A moving bridge carries a cable tray behind it, and three of these supports hold the tray up.

- Bridge: a 30 mm thick bar. Its rear edge has two M5 threads, 24 mm apart, at mid-thickness.
- Tray: a channel 80 mm wide. Its underside lies 223 mm above the bridge's underside, and its centre line 40 mm behind the bridge's rear edge. It is held by one M4 screw from above at each support.
- Share of tray, chain and cables: 3 kg per support.
- The bridge moves toward and away from the tray side, and may stop at 10 m/s².
- Sixty are needed a year.

The tray sits above and behind the bridge, so an angle with one bend reaches it: an upright against the bridge's edge and a 70 mm leg under the tray. Both are 50 mm wide.

It is laser cut and folded from 4 mm S235. Four millimetres gives the tray's M4 screw more than five turns, so the leg is tapped and no nut has to be held under it.

A hard stop puts 30 N at the tray, 208 mm above the M5 screws. With the tray's weight 40 mm out, the moment is 30 x 208 + 30 x 40 = 7.4 Nm. Across the two 5.5 mm holes the section modulus is 39 x 4² / 6 = 104 mm³, so the stress is about 72 MPa.

The post is zinc plated.

The model, in CadQuery:

```python
"""Tray post."""

import cadquery as cq


def span(size, middle=0):
    return middle - size / 2, middle + size / 2


CLEAR = {3: 3.4, 4: 4.5, 5: 5.5, 6: 6.6, 8: 9, 10: 11, 12: 13.5}
STAND_TOP = 1247
BED_T = 12
SHIM_T = 1
Y_BASE_Z = STAND_TOP + BED_T + SHIM_T
TABLE_TOP = 92
BRIDGE = (2260, 200, 30)
BRIDGE_Z = Y_BASE_Z + TABLE_TOP
CHAIN_SCREWS = span(24)
TROUGH = (1380, 80, 20)
X_TRAY_Z = 1575
POST_W = 50
POST_T = 4

top = X_TRAY_Z - BRIDGE_Z

# Sheet bent at the corner with one thickness as its inside radius.
post = (
    cq.Workplane("YZ")
    .moveTo(TROUGH[1] - 10, top)
    .lineTo(2 * POST_T, top)
    .tangentArcPoint((0, top - 2 * POST_T), relative=False)
    .lineTo(0, 2)
    .lineTo(POST_T, 2)
    .lineTo(POST_T, top - 2 * POST_T)
    .tangentArcPoint((2 * POST_T, top - POST_T), relative=False)
    .lineTo(TROUGH[1] - 10, top - POST_T)
    .close()
    .extrude(POST_W / 2, both=True)
)
post = (
    post.copyWorkplane(cq.Workplane("XZ"))
    .pushPoints([(x, BRIDGE[2] / 2) for x in CHAIN_SCREWS])
    .hole(CLEAR[5], POST_T)
)
post = (
    post.copyWorkplane(cq.Workplane("XY", origin=(0, TROUGH[1] / 2, top)))
    .hole(4, POST_T)
)

result = post
```
